We need the frame that holds a drone's body in shape just behind its hatch, 120 a year. Heights are from the ground, widths about the centre plane.

The body shell is 260 wide outside, from 212 at the keel to 463 at the crown, with a 1.5 mm wall. A seam strip 24 wide and 0.6 thick lies inside the keel. The floor, 169.2 wide and 4 thick, passes through with its underside at 241. Two battery rails stand on it, their outer faces 169 apart.

Two shelf bearers, 6 thick, must rest on the frame with their undersides at 365, from 86 to 99.8 each side of centre. The equipment shelf, 199.6 wide, slides through above them. Two contactors on it pass too; their outer faces are 200 apart. As it slides, its equipment reaches 409, at the centre 413. Leads later lie there at 422, and fingers must pass over them to an aerial's nut behind.

In a 2 g climb, batteries load the floor with 145 N, shared with the next frames, and the shelf adds about 30 N. Dry interior; the joints are permanent.

The frame is a flat ring with modest loads, so it is laser-cut from 4 mm plywood, which is light and glues well to shell and floor. At 120 a year it needs no tool.

The opening is three windows on top of each other. The lowest is 169.4 wide and starts at 241, so the floor lies on its edge and the rails pass with 0.2 mm to each side. The next is 201 wide, from 365 to 410. The step between them is the seat for the bearers. The top one is 110 wide and ends at 436, for the leads and for fingers that reach the aerial's nut.

The two contactors set the width of the middle window. At 200 it would leave them no play, and the fitted shelf would jam or scrape; 201 gives them 0.5 mm to each side, and the bearers keep their seats. The contactors also pass the next frame behind, so we ask its designer to widen its window from 200 to 201 too.

Cutting a single tall window 201 wide would take away the seats and much of the crown. As it is, about 25 mm of wood stays over the top window and 26 mm under the floor. It narrows to roughly 14 mm at the outer corners of the two wider windows.

The outline lies 1.7 mm inside the shell's outer surface: its wall and 0.2 mm of glue. The bottom is cut flat to clear the seam strip.

The model, in build123d:

```python
"""Arch frame."""

import math
from bisect import bisect
from functools import cache
from itertools import accumulate
from build123d import *

POD_WALL = 1.5
GLUE = 0.2  # bond line under a skin
FRAME = 4
THICK_PLY = 6
HEAVY_PLY = 9
STRIP_ROOM = 1.4
HULL_DRAFT = 1.5  # crown and keel fall away from the seam of the two halves
BOOM_TUBE = (380, 36, 32)  # this and the PAD values shape motor pads on the drone's booms; this frame doesn't use them
PAD_Z, PAD_R = 414, 42
PAD_BOWL = ((-62, 0), (-59, 10), (-53, 18), (-44, 26), (-34, 33), (-25, 38), (-17, 41), (-10, PAD_R), (2, PAD_R), (6, 40), (9, 33), (10, 22), (11, 0))
PAD_BLEND = ((-90, 6), (-50, 12), (-20, 22), (5, 28), (22, 18), (38, 6), (90, 6))  # width of the blend, by the angle from the boom's axis to the pad
PAD_ZONE = 60  # it has run out so far from the motor
POD = ((-400, 128, 220, 458, 385, 9, 5), (-220, 130, 215, 462, 372, 9, 4.5), (-100, 130, 214, 478, 356, 9, 3.9), (-61, 130, 214, 478, 352, 9, 3.7),
       (-20, 130, 214, 474, 350, 6, 3.6), (40, 130, 213, 467, 348, 3.4, 3.5), (130, 130, 212, 463, 346, 2.6, 3.5),
       (300, 130, 211, 463, 338, 2.4, 3.4),
       (450, 127, 210, 463, 321, 2.4, 3.3), (580, 117, 208, 460, 306, 2.4, 3.2), (690, 99, 206, 437, 293, 2.4, 3.1), (770, 76, 208, 399, 284, 2.4, 3),
       (830, 46, 223, 352, 276, 2.3, 2.6), (860, 20, 247, 307, 272, 2.1, 2.2), (868, 5, 265, 275, 270, 2, 2))
GEAR_X = (295, -275)
GEAR_Z = 232
GEAR_ROOT = 100
GEAR_NOTCH = GEAR_ROOT + 4
FLOOR_Z = GEAR_Z + HEAVY_PLY
BAY_W = 169.4
SHELF_Z = 371
SHELF_WAY = 201  # the shelf's two contactors are 200 wide over all, and pass with 0.5 to each side
FRAME_X = {"bolt": GEAR_X[1] - GEAR_NOTCH / 2 - FRAME, "rear": GEAR_X[1] + GEAR_NOTCH / 2, "wing": 1, "arch": 108,
           "panel": GEAR_X[0] - GEAR_NOTCH / 2 - FRAME, "gear": GEAR_X[0] + GEAR_NOTCH / 2, "nose": 600}  # rear faces
STUB_X = 95
AERIAL_HOLE = 6.5


def tan(degrees):
    return math.tan(math.radians(degrees))


def blend(knots, values, s):
    """The value at s on a smooth curve through the given ones that never overshoots them."""
    last = len(knots) - 1
    k = min(max(bisect(knots, s) - 1, 0), last - 1)

    def rate(i):
        return (values[i + 1] - values[i]) / (knots[i + 1] - knots[i])

    def slope(i):
        if i in (0, last):
            return rate(min(i, last - 1))
        a, b = knots[i] - knots[i - 1], knots[i + 1] - knots[i]
        return 3 * (a + b) / ((a + 2 * b) / rate(i - 1) + (2 * a + b) / rate(i)) if rate(i - 1) * rate(i) > 0 else 0

    h = knots[k + 1] - knots[k]
    t = (s - knots[k]) / h
    return ((1 + 2 * t) * (1 - t) ** 2 * values[k] + t * (1 - t) ** 2 * h * slope(k)
            + t * t * (3 - 2 * t) * values[k + 1] + t * t * (t - 1) * h * slope(k + 1))


def solve(rising, low, high):
    """Where a rising function passes zero."""
    for _ in range(40):
        middle = (low + high) / 2
        low, high = (middle, high) if rising(middle) < 0 else (low, middle)
    return low


def spline(points, for_loft=True):
    """The sections of a loft share their knots."""
    return Edge.make_spline(list(points), parameters=list(range(len(points))) if for_loft else None)


@cache
def hull_knots(rows):
    return (0, *accumulate(math.hypot(b[0] - a[0], 3 * max(abs(v - u) for u, v in zip(a[1:4], b[1:4]))) for a, b in zip(rows, rows[1:])))


@cache
def hull_row(rows, s):
    return tuple(blend(hull_knots(rows), column, s) for column in zip(*rows))


@cache
def hull_station(rows, x):
    return solve(lambda s: hull_row(rows, s)[0] - x, 0, hull_knots(rows)[-1])


@cache
def bowl_outline():
    """The pad's bowl as seen from the boom's axis: angles from the level, and distances."""
    heights, radii = zip(*PAD_BOWL)
    levels = [heights[0] + (heights[-1] - heights[0]) * (1 - math.cos(math.pi * k / 80)) / 2 for k in range(81)]
    outline = [(blend(heights, radii, z), PAD_Z + z - BOOM_TUBE[0]) for z in levels]
    return [math.degrees(math.atan2(z, r)) for r, z in outline], [math.hypot(r, z) for r, z in outline]


def swollen(p, pad):
    """A point of the plain boom, moved out onto the bowl at x = pad or onto the blend between the two."""
    middle = Vector(pad, 0, BOOM_TUBE[0])
    ray = p - middle
    angle = math.degrees(math.atan2(ray.Z, math.hypot(ray.X, ray.Y)))
    bowl, width = blend(*bowl_outline(), angle), blend(*zip(*PAD_BLEND), angle)
    return middle + ray.normalized() * (max(bowl, ray.length) + width / 6 * max(1 - abs(bowl - ray.length) / width, 0) ** 3)


def hull_point(rows, s, t, pad=None):
    """The left side of a hull: s along it, t from -1 at the keel over 0 at the widest line to 1 at the crown."""
    x, half, keel, crown, mid, above, below = hull_row(rows, s)
    v, n = 2 * abs(t) - 1, above if t > 0 else below
    angle = math.pi / 4 * (1 + 0.6 * v + 0.4 * v**3)
    c, h = math.cos(angle), math.sin(angle)
    r = (abs(c) ** n + h**n) ** (-1 / n)
    y, height = half * r * c, (crown if t > 0 else keel) - mid
    p = Vector(x, y, mid + (height - math.copysign(tan(HULL_DRAFT), height) * y) * r * h)
    return swollen(p, pad) if pad and abs(x - pad) < PAD_ZONE else p


def hull_normal(rows, s, t, pad=None):
    around = hull_point(rows, s, t + 1e-4, pad) - hull_point(rows, s, t - 1e-4, pad)
    return around.cross(hull_point(rows, s + 0.1, t, pad) - hull_point(rows, s - 0.1, t, pad)).normalized()


def hull_side(rows, s, inset=0, flat=False, top=1, pad=None):
    """Points from keel to crown, inset under the surface; flat keeps them in one plane."""
    points = []
    for k in range(33):
        t = -1 + (top + 1) * k / 32
        p, n = hull_point(rows, s, t, pad), hull_normal(rows, s, t, pad)
        p -= (Vector(0, n.Y, n.Z) / (1 - n.X**2) if flat else n) * inset
        points.append(Vector(p.X, p.Y * (abs(t) < 1), p.Z))
    return points


def hull_face(rows, x, inset):
    """A cross-section as (y, z) in the XY plane."""
    side = [Vector(p.Y, p.Z) for p in hull_side(rows, hull_station(rows, x), inset, flat=True)]
    return Face(Wire([spline(side), spline([Vector(-p.X, p.Y) for p in side[::-1]])]))


def strip_flat(rows, wall, side, x):
    """Cross-section of what a frame gives up to the strip along the crown (1) or keel (-1)."""
    with BuildSketch() as flat:
        with Locations((0, hull_point(rows, hull_station(rows, x), side).Z + side * (10 - wall - STRIP_ROOM))):
            Rectangle(200, 20)
    return flat.sketch


POD_STRIPS = {"Pod crown strip": (1, FRAME_X["wing"] + THICK_PLY + 1, STUB_X - AERIAL_HOLE), "Pod nose strip": (-1, FRAME_X["gear"] + FRAME + 1, 840),
              "Pod keel strip": (-1, FRAME_X["wing"] + THICK_PLY + 1, FRAME_X["panel"] - 1)}
BAY = (BAY_W, FLOOR_Z, SHELF_Z + 1)
x = FRAME_X["arch"]
top = 500
windows = [BAY, (SHELF_WAY, SHELF_Z - THICK_PLY, 410), (110, 409, 436)]
thickness = FRAME
holes = ()
posts = None

with BuildPart() as frame:
    with BuildSketch(Plane.YZ):
        add(hull_face(POD, x + thickness * (x > 0), POD_WALL + GLUE))
        if any(side < 0 and x0 < x < x1 for side, x0, x1 in POD_STRIPS.values()):
            add(strip_flat(POD, POD_WALL, -1, x), mode=Mode.SUBTRACT)
        with Locations((0, top)):
            Rectangle(400, 200, align=(Align.CENTER, Align.MIN), mode=Mode.SUBTRACT)
        if posts:
            with Locations((0, top - 20)):
                Rectangle(posts[0], posts[1] - top + 20, align=(Align.CENTER, Align.MIN))
        for width, bottom, head in windows:
            with Locations((0, bottom)):
                Rectangle(width, head - bottom, align=(Align.CENTER, Align.MIN), mode=Mode.SUBTRACT)
        for y, z, diameter in holes:
            with Locations((y, z)):
                Circle(diameter / 2, mode=Mode.SUBTRACT)
    extrude(amount=thickness)

result = frame.part
```
